This shaft carries 12 N m at 184 rpm, and 35 N m in a jam, from a food grater's gearbox to its removable cutter, with grease behind it and vegetable juice in front; 50,000 are made a year. From the rear face of the rear bearing, going forward, two 6201 bearings fill 0 to 20 mm, with a 12 x 1 mm circlip behind them, and a 20 mm lip seal fills 24 to 31 mm; the cutter's plastic spindle, with 18 pointed splines 16.6 mm over the tips and 14 mm over the roots, reaches back to 26 mm and has a flange at 42 mm. Going backward, the last carrier, 4 mm thick with a hexagon hole 10.15 mm across flats, lies at 5 to 9 mm, and two sun gears turn on 5 mm bushes at 11.5 to 16.5 and 25 to 30 mm.

Juice and a rubbing seal lip ask for a hard steel that doesn't rust: stainless 420, hardened to 48 HRC. Heading forms the hexagon and the splined socket without cutting, and the journals, the pilot and the seal's running surface are ground.

The hexagon, 10 mm across flats, is the weakest section. In a jam its shear stress is 35,000 / (0.188 x 10³) = 186 MPa, well within this steel.

The front is a 20 mm head, which is both the seal's running surface and the wall of the socket. The socket is 15 mm deep and 0.2 mm larger in radius at the spline tips than the spindle, which leaves 1.5 mm of wall behind the tapered end. The head's end tapers at 22° so that it opens the seal's lip when pushed in from behind. Behind the head a shoulder stops the bearings, and the circlip groove holds them on the 12 mm journal. A 4.98 mm pilot at the rear centres both sun gears.

The model, in CadQuery:

```python
"""Output shaft, with z forward along its axis; the rear face of the rear bearing is at z = 76."""

import cadquery as cq
from math import cos, radians, sin, sqrt

SPLINES = 18
SPLINE_R = (8.3, 7)
SPLINE_PLAY = 0.2
FACE = 9
CARRIER_T = 4
END_PLAY = 0.25
HEX = 10
RUNNING_D = 4.98
THRUST_Z = 29.5
THRUST_T = 1
STAGE = FACE + CARRIER_T + 2 * END_PLAY
STAGES = [THRUST_Z + THRUST_T + k * STAGE for k in range(3)]
GEARS_END = STAGES[-1] + STAGE
SHAFT_D, HEAD_D, HEAD_END, COUPLING_DEEP = 12, 20, 116, 15
BEARING_Z = 76
BEARING_W = 10
SHAFT_GROOVE = 11.5
SHOULDER_Z = BEARING_Z + 2 * BEARING_W
LIP_LEAD = 0.6  # the shaft's tapered end opens the seal's lip from behind
SEAT_LEAD = 1.5
SHAFT_TIGHT = 0.01


def polar(r, angle):
    return r * cos(radians(angle)), r * sin(radians(angle))


def spline_corners(grow):
    return [polar(SPLINE_R[k % 2] * (1 + grow / SPLINE_R[0]), k * 180 / SPLINES) for k in range(2 * SPLINES)]


def splines(z, height, grow):
    """The coupling's pointed teeth, from z up, and how much larger they are."""
    return cq.Workplane("XY", origin=(0, 0, z)).polyline(spline_corners(grow)).close().extrude(height)


shaft, head, pilot, stub = (SHAFT_D + SHAFT_TIGHT) / 2, HEAD_D / 2, RUNNING_D / 2, GEARS_END - CARRIER_T

output = (
    cq.Workplane("XZ")
    .polyline([
        (0, STAGES[1]), (pilot - 0.5, STAGES[1]), (pilot, STAGES[1] + 0.5), (pilot, GEARS_END),
        (HEX / sqrt(3), GEARS_END), (shaft, GEARS_END + SEAT_LEAD),
        (shaft, BEARING_Z - 1.1), (SHAFT_GROOVE / 2, BEARING_Z - 1.1), (SHAFT_GROOVE / 2, BEARING_Z), (shaft, BEARING_Z),
        (shaft, SHOULDER_Z), (shaft + 1.8, SHOULDER_Z), (head, SHOULDER_Z + 4),
        (head, HEAD_END - SEAT_LEAD), (head - LIP_LEAD, HEAD_END), (0, HEAD_END),
    ])
    .close()
    .revolve(360, (0, 0), (0, 1))
)
hexagon = cq.Workplane("XY", origin=(0, 0, stub)).polygon(6, 2 * HEX / sqrt(3)).extrude(CARRIER_T)

result = output.union(hexagon).cut(splines(HEAD_END - COUPLING_DEEP, COUPLING_DEEP, SPLINE_PLAY))
```
